A mower's engine drives an 800 W generator by an SPZ belt, from a pulley of 80 mm datum diameter at 3,600 rpm. This is the pulley on the generator, which should turn at 4,300 to 4,800 rpm.

Heights are from the belt's middle plane:
- The upright 15 mm shaft ends at -8 and has a shoulder at +20. Its key is 5 x 5 mm.
- The generator's fixed face is at +20.5. It lies in a 50 mm hole in a fixed mounting plate, which begins at +17.
- The shaft end has no thread, so the pulley must secure itself against dropping off.
- The deck, from +14 to +17, has an opening of 116 x 88 mm round the shaft.
- A belt guard's floor lies at -12.5.
- Grooves follow ISO 4183; 300 a year.

A datum diameter of 63 mm gives 3,600 x 80 / 63 = 4,570 rpm, in the middle of the range. It is also the smallest usual size for an SPZ belt.

The pulley is turned from C45. The rim is 67 mm across and 16 mm wide, with a 34 degree groove 11 mm deep. Groove and bore are made in one chucking, so the belt doesn't pulse.

A 36 mm hub rises from -8 to +20, where it meets the shaft's shoulder. That sets the groove at the belt's height without shims, and the hub turns freely in the deck's opening and the plate's hole.

The belt's pull is small, about 940 W / 15.1 m/s = 62 N, so the broached 5 mm keyway is lightly loaded. An M6 set screw at +14, above the rim and a quarter turn from the key, grips the shaft and keeps the pulley from dropping.

The part in build123d (millimetres):

```python
"""Generator pulley."""

from math import radians, tan
from build123d import *

KEY_5 = (5, 5, 3, 2.3)
BELT_TOP = 9.7
GROOVE_ANGLE, GROOVE_DEPTH, GROOVE_OVER = 34, 11, 2
GENERATOR_PULLEY_D = 63
PULLEY_W = 16
GENERATOR_PULLEY_HUB = (36, -8, 20)
PULLEY_SCREW_Z = 14
GENERATOR_SHAFT_D = 15
ON_FLOOR = (Align.CENTER, Align.CENTER, Align.MIN)
FROM_CORNER = (Align.MIN, Align.MIN, Align.MIN)


def outline(points, plane=Plane.XY, r=0):
    """A closed outline, with its corners rounded by r."""
    with BuildSketch(plane) as shape:
        with BuildLine():
            Polyline(*points, close=True)
        make_face()
        if r:
            fillet(shape.vertices(), r)
    return shape.sketch


def rod(d, z0, z1, at=(0, 0), mode=Mode.ADD):
    """Adds or cuts an upright round from z0 to z1."""
    with Locations((*at, z0)):
        Cylinder(d / 2, z1 - z0, align=ON_FLOOR, mode=mode)


def bore(d, z0, z1, at=(0, 0)):
    rod(d, z0, z1, at, Mode.SUBTRACT)


def block(x0, x1, y0, y1, z0, z1, mode=Mode.ADD):
    """Adds or cuts a block between these faces."""
    with Locations((x0, y0, z0)):
        Box(x1 - x0, y1 - y0, z1 - z0, align=FROM_CORNER, mode=mode)


def bar(d, a, b, mode=Mode.ADD):
    """Adds or cuts a round from point a to point b."""
    way = Vector(b) - Vector(a)
    with Locations(Plane(a, z_dir=way)):
        Cylinder(d / 2, way.length, align=ON_FLOOR, mode=mode)


def keyway(key, d, z0, z1):
    """Cuts a hub's keyway toward +x in a bore of diameter d."""
    block(0, d / 2 + key[3], -key[0] / 2, key[0] / 2, z0, z1, Mode.SUBTRACT)


def groove_half(depth):
    """Half the width of an SPZ groove at this depth under its rim."""
    return BELT_TOP / 2 - depth * tan(radians(GROOVE_ANGLE / 2))


def pulley(datum_d, hub, shaft_d, key):
    """SPZ pulley with its groove on z = 0"""
    rim = datum_d / 2 + GROOVE_OVER
    with BuildPart() as wheel:
        rod(2 * rim, -PULLEY_W / 2, PULLEY_W / 2)
        rod(*hub)
        bore(shaft_d, -PULLEY_W / 2, hub[2])
        circles = wheel.edges().filter_by(GeomType.CIRCLE)
        chamfer(circles.filter_by(lambda e: e.radius > rim - 1 or e.radius < shaft_d / 2 + 1), 0.5)
        root, mouth = groove_half(GROOVE_DEPTH), groove_half(-1)
        revolve(outline([(rim - GROOVE_DEPTH, -root), (rim + 1, -mouth), (rim + 1, mouth), (rim - GROOVE_DEPTH, root)], Plane.XZ), Axis.Z, mode=Mode.SUBTRACT)
        keyway(key, shaft_d, *hub[1:])
    return wheel.part


with BuildPart() as wheel:
    add(pulley(GENERATOR_PULLEY_D, GENERATOR_PULLEY_HUB, GENERATOR_SHAFT_D, KEY_5))
    bar(6, (0, 0, PULLEY_SCREW_Z), (0, GENERATOR_PULLEY_HUB[0] / 2, PULLEY_SCREW_Z), Mode.SUBTRACT)

result = wheel.part
```
